A robot's forearm has a cable opening, and this lid closes it. Datum: the ledge on which the lid lies, at the point where the wrist's axis crosses it; z runs along the arm, y across.

- The recess is 84.8 wide. It runs from z = −63.4, where its two corners have a radius of 8.4, to a round end of radius 42.4 about the datum.
- M3 threads, flush with the ledge, at y = ±28, z = −53 and at y = ±24, z = 23. They are 6 deep, in pads 12 across.
- The arm's curved skin stands about 10 above the ledge in the middle and about 5 at the sides. The lid continues it.
- A 5 mm cable bulges 7.5 above the ledge along the middle, from z = −35 to −2. Its clip, 7.4 across, stands 0.7 above the ledge from z = −50 to −40.
- No load but handling. No screw head may stand out.
- In full view on a white arm, 120 a year.

The lid has a double-curved outside, a stepped inside and almost no load. A mould would be slow to repay at 120 a year, so it is printed in tough resin, sanded and painted.

It is 84 mm wide, which leaves a 0.4 mm seam all round, and its outer face follows the arm's skin. Inside, a pocket 4.5 mm deep begins 9 mm from the edge and leaves a broad rim to lie on the ledge.

The cable needs more than the pocket gives, so a round channel of 8 mm runs along the middle. It reaches 8 mm above the ledge, 0.5 mm clear of the cable, and leaves about 2 mm of skin over it.

At each screw a 10 mm pillar stays in the pocket. The heads sit in 6 mm wells on 3 mm of resin, so an M3 × 8 screw enters its thread by 5 mm.

The model, in CadQuery:

```python
"""Forearm bracket cover. The brief's datum lies at (108, 0, 167) here, and x points out of the arm."""

import math
import cadquery as cq

FOREARM = 300
RING_W = 9
FACE = RING_W / 2  # a link ends this far from the ring's centre
RING_D = 90
ELBOW_ROLL = 133
LUG_D = 10
HEIGHT = FOREARM - ELBOW_ROLL
ROWS = ((FACE, 51, 1, 51), (14, 51, 4, 54), (26, 51, 16, 64), (41, 50, 48, 85), (60, 49, 84, 104), (83, 48, 104, 114),
        (111, 47, 109, 117), (140, 46, 110, 118), (167, 45, 110, 118), (192, 45, 110, 117), (216, 45, 109, 114))
START, LEDGE = 104, 108
LID_SCREWS = ((24, 190), (28, 114))
LID_RIM = 3
LID_CORNER = 8
CHANNEL_D, CHANNEL_X, CHANNEL_Z0, CHANNEL_Z1 = 8, 112, 132, 165  # inside the forearm's cover, where the cable swings out to enter the wrist joint's tube
CLEAR = 3.4
HEAD_D = 6
LID_GRIP, LID_POCKET = 3, 4.5


def sin(degrees):
    return math.sin(math.radians(degrees))


def cos(degrees):
    return math.cos(math.radians(degrees))


def smoothed(rows):
    """A further row between each two, on a curve through their neighbours."""
    ends = [[2 * a - b for a, b in zip(*pair)] for pair in (rows[:2], rows[:-3:-1])]
    padded, out = [ends[0], *rows, ends[1]], []
    for p, q, r, s in zip(padded, padded[1:], padded[2:], padded[3:]):
        out += [q, [(9 * (b + c) - a - d) / 16 for a, b, c, d in zip(p, q, r, s)]]
    return [*out, rows[-1]]


def bracket_loft(rows):
    wires = []
    for z, half, edge, crown in smoothed(rows):
        bulge = crown - edge
        front = [(edge + bulge * sin(t), -half * cos(t)) for t in range(0, 181, 15)]
        slope = bulge * math.radians(15)
        wires.append(
            cq.Workplane("XY", origin=(0, 0, z))
            .moveTo(0, half)
            .threePointArc((-half, 0), (0, -half))
            .lineTo(edge, -half)
            .spline(front, tangents=[(slope, 0), (-slope, 0)], parameters=list(range(13)), scale=False)
            .close()
            .val()
        )
    return cq.Workplane(obj=cq.Solid.makeLoft(wires))


def lid_outline(inward=0.0):
    """The plate's cover, as an outline on its ledge."""
    half, low = RING_D / 2 - LID_RIM - inward, START + inward
    r = max(LID_CORNER - inward, 2)
    return (
        cq.Workplane("YZ", origin=(LEDGE, 0, 0))
        .moveTo(half, HEIGHT)
        .lineTo(half, low + r)
        .tangentArcPoint((-r, -r))
        .lineTo(-half + r, low)
        .tangentArcPoint((-r, r))
        .lineTo(-half, HEIGHT)
        .threePointArc((0, HEIGHT + half), (half, HEIGHT))
        .close()
    )


def screw_rods(d, low, high):
    """A rod along x at each of the cover's screws, between two heights above the ledge."""
    points = [(side * y, z) for y, z in LID_SCREWS for side in (-1, 1)]
    return cq.Workplane("YZ", origin=(LEDGE + low, 0, 0)).pushPoints(points).circle(d / 2).extrude(high - low)


pocket = lid_outline(9).extrude(LID_POCKET).cut(screw_rods(LUG_D, 0, 9))
channel = (
    cq.Workplane("XY", origin=(CHANNEL_X, 0, CHANNEL_Z0))
    .circle(CHANNEL_D / 2)
    .extrude(CHANNEL_Z1 - CHANNEL_Z0)
)

cover = (
    bracket_loft(ROWS)
    .intersect(lid_outline().extrude(40))
    .cut(pocket)
    .cut(channel)
    .cut(screw_rods(CLEAR, 0, 20))
    .cut(screw_rods(HEAD_D, LID_GRIP, 20))
)

result = cover
```
